Ice cream mix passes from a cold tank down into a freezing cylinder. Design the passage between them; it becomes a permanent part of both.

Put the datum on the passage's axis, level with the tank's inner floor. The floor is 1 mm 304 sheet with a 22.2 mm hole. The cylinder lies crosswise, its axis 126 mm below: a 304 tube, 101.6 mm outside with a 3 mm wall, and a 22.25 mm hole in its top. Blades scrape its bore, so nothing may project into it.

A pump's pressure tube, 17.8 mm in diameter, is pushed in from above by hand every day. Its silicone O-ring (15 × 2 mm) seals 16 mm below the floor against 2 bar. With that tube out, the tank must drain completely. It is in constant contact with food and washed daily. 300 a year.

It joins two 304 parts by welding and touches food, so it is 304 too: a turned tube, 22 mm outside with a 2 mm wall. The 18 mm bore fits the pressure tube with 0.1 mm all round, so the O-ring can't squeeze out. Pressure is no issue: 0.2 × 9 / 2 is about 1 MPa.

The length is 77.5 mm. The upper end is flush with the tank's floor, so no mix is held back when it drains. The bore's highest line lies 78.2 mm down, so the lower end stops 0.7 mm short of it and the blades pass freely.

The O-ring goes in daily and must not be cut. The mouth therefore opens with a 20° lead-in, 2.5 mm deep, to 19.8 mm; its edges are polished round. At the rim 1.1 mm of wall remains for the weld to the floor.

CAD program (CadQuery, mm):

```python
"""Feed tube. Its origin is on the axis at the lower end, 77.5 mm below the brief's datum; z points up."""

import math
import cadquery as cq

FREEZER_Z = 835
CASE_TOP = 1180
CYLINDER = (101.6, 3)
TANK = (200, 280, 220)
TANK_FLOOR = CASE_TOP - TANK[2]
LEAD_IN, LEAD_IN_ANGLE = 2.5, 20  # at a bore's mouth, for an O-ring: ISO 3601-2
LEAD_IN_FLARE = LEAD_IN * math.tan(math.radians(LEAD_IN_ANGLE))

FEED_FOOT = FREEZER_Z + CYLINDER[0] / 2 - 2.3
FEED_TUBE = (22, 2, TANK_FLOOR + 1 - FEED_FOOT)  # ends flush with the tank's floor

diameter, wall, length = FEED_TUBE
bore = diameter - 2 * wall

result = (
    cq.Workplane("XZ")
    .polyline(
        [
            (bore / 2, 0),
            (diameter / 2, 0),
            (diameter / 2, length),
            (bore / 2 + LEAD_IN_FLARE, length),
            (bore / 2, length - LEAD_IN),
        ]
    )
    .close()
    .revolve(360, (0, 0, 0), (0, 1, 0))
)
```
